A spring balancer on a robot arm needs a body that joins its upper lid to its lower ring, 614 mm apart, passes 11.9 kN of pull between them and keeps fingers, dirt and a broken coil apart. Inside, a piston and coils up to 198 mm across move along the axis; lid and ring have spigots of about 221 mm and rims of 242 mm, and the neighbouring arm passes 136 mm from the axis. Measured from the upper pin, which is 76 mm above the tube's top, it needs a 25 mm opening for a rubber plug at 168 mm and a place for an M6 grease nipple at 329 mm, both on one line. Two per robot, 600 a year.

Nothing here asks for more than a plain tube, but no stock size fits: 219.1 mm outside is too small to go over the spigots, and 244.5 mm stands out past the rims. So I roll it from 5 mm sheet, 713 mm long round the middle of the wall, and weld the seam, with the bead ground flush inside at both ends for the spigots. The sheet is S235, which welds readily to the lid and the ring. Then I drill two holes, opposite the seam.

It is 232 mm outside with a 5 mm wall, so the 222 mm bore slides over both spigots and leaves 12 mm round the piston. The outside stays 5 mm within the rims, which leaves a ledge for the fillet welds, and 20 mm clear of the arm.

The pull is no test for it: 11,900 N on 3,570 mm² is 3.3 MPa. The wall is there to take the weld, an M6 thread and a knock.

The thread gets the full 5 mm, about five turns, enough for a nipple. Plug hole and nipple share one line, so both are drilled in one setting. Painting waits until the welding is done.

The model, in OpenSCAD:

```openscad
// Can tube.

$fn = 360;

CAN_D = 232;
CAN_WALL = 5;
LID_UNDER = -76;
CAN_END = -690;
CAN_PLUG_Z = -168;
CAN_PLUG_D = 25;
CAN_NIPPLE_Z = -329;
CAN_BORE = CAN_D - 2 * CAN_WALL;

eps = 1;

// A hole toward the z axis.
module radial(d, depth, radius, angle, z) {
    rotate([0, 0, angle])
        translate([radius, 0, z])
            rotate([0, -90, 0])
                translate([0, 0, -eps])
                    cylinder(d = d, h = depth + eps);
}

module can_holes() {
    radial(CAN_PLUG_D, CAN_WALL + 3, CAN_D / 2, -90, CAN_PLUG_Z);
    radial(6, CAN_WALL + 0.5, CAN_D / 2, -90, CAN_NIPPLE_Z);  // M6 tap
}

module tube() {
    difference() {
        translate([0, 0, CAN_END])
            linear_extrude(height = LID_UNDER - CAN_END)
                difference() {
                    circle(d = CAN_D);
                    circle(d = CAN_BORE);
                }
        can_holes();
    }
}

tube();
```
